- Props up a vehicle's empty lifting cradle while someone works below it. Two are used at a time, put in by hand from the vehicle's side.
- Heights above the ground: each stands in an M24 threaded boss, top face at 425 mm, thread 37 mm deep. A deck over the boss has its top at 430 and a 30 mm hole.
- The cradle's flat underside is at 518 lowered and 618 fully raised. It must be held at least 70 mm up. Its edge is 27 mm outside the strut's axis.
- Load: 4.2 kN each, from the cradle's weight and the lift pressing down.
- When not in use, they are kept side by side in M24 holes, 31 mm apart, in a 15 mm plate.
- Knocks and handling; 160 a year.

Nothing should be able to slip out, so the strut screws into the boss and stands on a shoulder, not on its thread. I turn it from bright C45 bar and zinc plate it against handling.

The body is 28 mm in diameter: it passes the 30 mm deck hole and leaves 3 mm between neighbours in the store. It is 170 mm long, so the cradle rests at 595 mm, 77 up. The thread end adds 20 mm, with a 6 mm relief of 19.5 mm diameter that lets the shoulder seat.

At 190 mm overall it is 2 mm longer than the gap between deck and raised cradle. The tip therefore goes into the hole leaning outward, past the cradle's edge, and is then stood up.

The body sees 7 MPa. The narrow shoulder, 24 to 27 mm, bears 4.2 kN on 120 mm², or 35 MPa.

CAD program (FreeCAD, mm):

```python
"""Service strut."""

import FreeCAD as App
import Part
from FreeCAD import Vector

EDGE = 0.5  # lead-in chamfer of turned faces
STRUT = [(24, -20, -6), (19.5, -6, 0), (28, 0, 170)]  # thread, relief and body: the saddle rests on it 77 up


def make_service_strut():
    """For work under a raised saddle, a pair is screwed into the lifting bosses from the vehicle's sides, and the saddle's tips are lowered onto them.
    Its shoulder is on z = 0, which is the boss's top face, 425 above the ground."""
    (thread, bottom, thread_end), (relief, _, shoulder), (body, _, top) = STRUT
    points = [
        (0, bottom),
        (thread / 2 - EDGE, bottom),
        (thread / 2, bottom + EDGE),
        (thread / 2, thread_end - EDGE),
        (thread / 2 - EDGE, thread_end),
        (relief / 2, thread_end),
        (relief / 2, shoulder),
        (body / 2 - EDGE, shoulder),
        (body / 2, shoulder + EDGE),
        (body / 2, top - EDGE),
        (body / 2 - EDGE, top),
        (0, top),
        (0, bottom),
    ]
    half_section = Part.Face(Part.makePolygon([Vector(r, 0, z) for r, z in points]))
    return half_section.revolve(Vector(0, 0, 0), Vector(0, 0, 1), 360)


result = make_service_strut()
Part.show(result)
```
